Two cables run up a welding robot's lower arm and on to its elbow. Held at the arm's head, each joint bends only its own loop. That hold is your part.

Datum: midway between two M6 threads, 36 mm apart along the arm, on a flat pad 30 mm wide that faces sideways.
- The welding bundle, in a bought clamp 71 × 30 × 58 mm with two M6 screws 52 mm apart, is held against a face square to the pad, 16 mm forward of the datum and looking back. The clamp's centre on that face is 106 mm up the arm and 41 mm out from the pad. The bundle leans there 57° from straight out, toward the arm's foot.
- The motors' harness, 15 mm thick, is strapped on the other side, 54 mm up and 32 mm out, and leans 18° from straight out, toward the arm's foot.

The loops tug with about 100 N. Spatter falls here. 1,000 a year.

Two cables on opposite sides of one plane suggest a single upright fin, so the bracket is an angle: a foot on the pad and a fin bent up from its front edge. It is laser-cut from 4 mm S355 and powder coated.

The foot is 24 mm wide and 100 mm long and takes the two M6 screws. A tug of 100 N at 106 mm makes 10.6 N m, or about 295 N at each screw over their 36 mm pitch. With its half of the tug itself, the upper screw takes about 345 N, which is little for M6.

The fin's root runs the full 100 mm of the foot, and the fin then reaches on up the arm to the clamp. Two M6 threads, tapped straight through the sheet, hold the clamp at its lean, so no loose nuts are needed. On the way there, two 12 × 4 mm slots, 17 mm apart and turned to the harness's own direction, take its strap. The outer corners are rounded to 6 mm.

The model, in CadQuery:

```python
"""Arm bracket, drawn from the datum: x forward, y up the arm, z out from the pad."""

import cadquery as cq

CLEARANCE = {4: 4.5, 5: 5.5, 6: 6.6, 8: 9, 10: 11, 12: 13.5, 16: 17.5, 20: 22}
HOSE_CLAMP_PITCH = 52  # DIN 3015 light series, group 5, closed

BRACKET_SHEET = 4
BRACKET_FOOT = 24
BRACKET_TIES = (11, 28)
FIN = [(-70, 0), (30, 0), (30, 12), (-112, 72), (-138, 55), (-102, 2)]  # down the arm, outward
FIN_CLAMP = (-106, 41), 57
FIN_TIE, FIN_TIE_LEAN = (-54, 24), 72  # the harness leans inward, and passes under the bundle

half = BRACKET_FOOT / 2
low, high = -FIN[1][0], -FIN[0][0]
hinge = 2 * BRACKET_SHEET  # height of the bend's axis, with an inner radius of one sheet
fin_x = half + BRACKET_SHEET  # inner face of the fin

sole = (
    cq.Workplane("XY", origin=(-half, low, 0))
    .box(BRACKET_FOOT, high - low, BRACKET_SHEET, centered=False)
    .edges("|Z and <X")
    .fillet(6)
)
screw_holes = (
    cq.Workplane("XY")
    .pushPoints([(0, 18), (0, -18)])
    .circle(CLEARANCE[6] / 2)
    .extrude(BRACKET_SHEET)
)

bend = (
    cq.Workplane("YZ", origin=(half, 0, 0))
    .moveTo(low, 0)
    .lineTo(high, 0)
    .lineTo(high, BRACKET_SHEET)
    .lineTo(low, BRACKET_SHEET)
    .close()
    .revolve(90, (0, hinge, 0), (-1, hinge, 0))
)

fin = (
    cq.Workplane("YZ", origin=(fin_x, 0, hinge))
    .polyline([(-u, v) for u, v in FIN])
    .close()
    .extrude(BRACKET_SHEET)
    .edges("|X")
    .filter(lambda e: e.Center().z > hinge + 1)
    .fillet(6)
)
tie_slots = (
    cq.Workplane("YZ", origin=(fin_x, -FIN_TIE[0], hinge + FIN_TIE[1]))
    .transformed(rotate=(0, 0, -FIN_TIE_LEAN))
    .rarray(1, BRACKET_TIES[1] - BRACKET_TIES[0], 1, 2)
    .slot2D(12, 4)
    .extrude(BRACKET_SHEET)
)
(clamp_u, clamp_z), clamp_lean = FIN_CLAMP
clamp_threads = (
    cq.Workplane("YZ", origin=(fin_x, -clamp_u, clamp_z))
    .polarArray(HOSE_CLAMP_PITCH / 2, clamp_lean, 360, 2)
    .circle(6 / 2)
    .extrude(BRACKET_SHEET)
)

bracket = (
    sole.cut(screw_holes)
    .union(bend)
    .union(fin.cut(tie_slots).cut(clamp_threads))
)

result = bracket
```
